A machine's 10 mm steel deck has to be held down to its welded tube frame, at eight places along the two long rails. Take the rail's inner face and its top as datum: the deck's underside lies on that top, and each M10 countersunk screw comes down 20 mm inside the face, reaching 10 mm below the deck. The rail is 50 mm high steel tube. When the gantry on the deck brakes at its hardest, one point may be pulled upward by 0.7 kN. The frame distorts in welding, yet the deck's holes must still line up. We need 320 a year.

A short piece of 40 x 10 mm flat bar, sawn 40 mm long and welded to the rail with its top flush, puts the thread exactly where the screw arrives: the hole is in the middle, 20 mm from the rail.

The 10 mm thickness uses all of the screw's reach, 6.7 turns of M10. At the weld the pull bends it by 700 x 20 = 14,000 N mm, which over 40 x 10² / 6 = 667 mm³ is 21 MPa, low for S235.

Tapping beforehand would carry the welding error into the thread's position. The hole is therefore drilled and tapped after welding, through a jig that has the deck's own pattern.

CAD program (FreeCAD, mm):

```python
"""Deck lug. The origin is the middle of its top, on the hole's axis: level with the rail's top and 20 mm from its inner face. z points up."""

import FreeCAD as App
import Part
from FreeCAD import Vector

EZ = Vector(0, 0, 1)
ORIGIN = Vector(0, 0, 0)

LUG, LUG_T = 40, 10

lug = Part.makeBox(LUG, LUG, LUG_T, Vector(-LUG / 2, -LUG / 2, -LUG_T))
lug = lug.cut(Part.makeCylinder(10 / 2, LUG_T, ORIGIN, -EZ))

result = lug
Part.show(result)
```
